This shaft takes a gearhead's output to the pinion that lifts a robot's load. Lengths count from its gearhead end.

The gearhead has a hollow output, bore 14, with a 5 mm keyway; it takes the shaft from 0 to 25. Two 6902 bearings (15 × 28 × 7) sit at 73 to 80 and 102 to 109. Between them, from 81 to 101, sits a ground pinion, 20 wide, bore 17, with a 5 mm keyway.

Assembly is from the far end: the first bearing is already in the housing and the pinion is held in place while the shaft, with its far bearing on, is pushed through both.

Torque is 8.6 N·m rated and 24.8 N·m at peak, reversing at every lift, at up to 1,170 rpm. Any play at the keys shows up as lost position. We make 300 a year.

Assembly from one end fixes the order of steps: the diameters must fall from just inside the far bearing toward the gearhead: a 19 mm collar, then 17, 15 and 14 mm. The collar is 1 mm thick and keeps pinion and bearing apart.

The 14 mm end is the weakest. At 24.8 N·m the full round sees 46 MPa in shear. Counting only an 11 mm core, to allow for the keyseat, gives 95 MPa, which C45 carries.

It is turned from C45, 109 mm long, and the seats are ground. Bearing seats are 15.006 mm, a light press. The seats for gearhead and pinion are 0.02 mm under size: that gap takes retaining compound, which removes the play that a key alone would leave under reversing load.

Both keyseats take the same 5 × 5 × 18 key and are cut 3 mm deep from the same side, so one milling set-up does both.

CAD program (build123d, mm):

```python
"""Pinion shaft."""

from math import asin, cos, degrees, hypot, radians, sin
from build123d import *

CUT = Mode.SUBTRACT


def polar(r, angle, x=0, y=0):
    return x + r * cos(radians(angle)), y + r * sin(radians(angle))


RACK_X = 448
GEARHEAD_BORE = 14
PINION_W = 20
PINION_BEARING = (15, 28, 7)
PINION_KEY = (5, 5, 18)
PINION_SHAFT_X = 357
PINION_SEAT = 17
PINION_COLLAR = 19
CHEEKS = ((427, 437), (459, 466))
PINION_KEYS = [(369, GEARHEAD_BORE), (RACK_X, PINION_SEAT)]


def chamfered(profile):
    """A profile's corners; one with a third number is chamfered by that much."""
    points = []
    for before, (r, z, *size), after in zip(profile[-1:] + profile, profile, profile[1:] + profile):
        for other in (before, after) if size else ():
            far = hypot(other[0] - r, other[1] - z)
            if size[0] < far:
                points.append((r + (other[0] - r) * size[0] / far, z + (other[1] - z) * size[0] / far))
        points += [] if size else [(r, z)]
    return points


def polygon(points, plane=Plane.XY):
    face = Face(Wire.make_polygon(points))
    return plane * (face if face.normal_at().Z > 0 else -face)


def turn(profile, mode=Mode.ADD, at=Pos()):
    """Revolves a profile of (radius, z) about the z axis of at."""
    revolve(at * polygon(chamfered(profile), Plane.XZ), Axis.Z.located(at), mode=mode)


def slab(face, z0, z1, mode=Mode.ADD, plane=Plane.XY, taper=0):
    extrude(plane * Pos(0, 0, z0) * face, z1 - z0, taper=taper, mode=mode)


def stadium(r0, r1, length):
    """Two circles, at x = 0 and x = length, and their tangents."""
    angle = 90 - degrees(asin((r0 - r1) / length))
    a, b, c, d = polar(r0, angle), polar(r0, -angle), polar(r1, -angle, length), polar(r1, angle, length)
    return Face(Wire([Edge.make_three_point_arc(a, (-r0, 0), b), Edge.make_line(b, c), Edge.make_three_point_arc(c, (length + r1, 0), d), Edge.make_line(d, a)]))


def obround(w, length):
    return Pos((w - length) / 2, 0) * stadium(w / 2, w / 2, length - w)


def keyseat(key, z, floor):
    slab(Pos(0, z) * Rot(0, 0, 90) * obround(key[0], key[2]), floor, floor + key[1], CUT, Plane.YZ)


def keyseat_floor(bore, key):
    return bore / 2 - key[1] / 2 - 0.5


def stepped(*steps):
    """A solid shaft from z = 0: each step's radius and end. Every outer corner has a lead-in, which takes up the whole of a low step."""
    radii, ends = [0, *(r for r, _ in steps), 0], [0, *(z for _, z in steps)]
    return [(r, z, 0.6 if abs(a - b) < 0.6 else 0.3) if r == max(a, b) else (r, z) for a, b, z in zip(radii, radii[1:], ends) for r in (a, b)]


def journal(bearing):
    return bearing[0] / 2 + 0.003


PINION_STEPS = [(GEARHEAD_BORE / 2 - 0.01, CHEEKS[0][1] - PINION_BEARING[2] - 1), (journal(PINION_BEARING), CHEEKS[0][1]), (PINION_SEAT / 2 - 0.01, RACK_X + PINION_W / 2),
                (PINION_COLLAR / 2, CHEEKS[1][0]), (journal(PINION_BEARING), CHEEKS[1][1])]
PINION_SHAFT_PROFILE = stepped(*((r, x - PINION_SHAFT_X) for r, x in PINION_STEPS))

with BuildPart() as shaft:
    turn(PINION_SHAFT_PROFILE)
    for x, d in PINION_KEYS:
        keyseat(PINION_KEY, x - PINION_SHAFT_X, keyseat_floor(d, PINION_KEY))

result = shaft.part
```
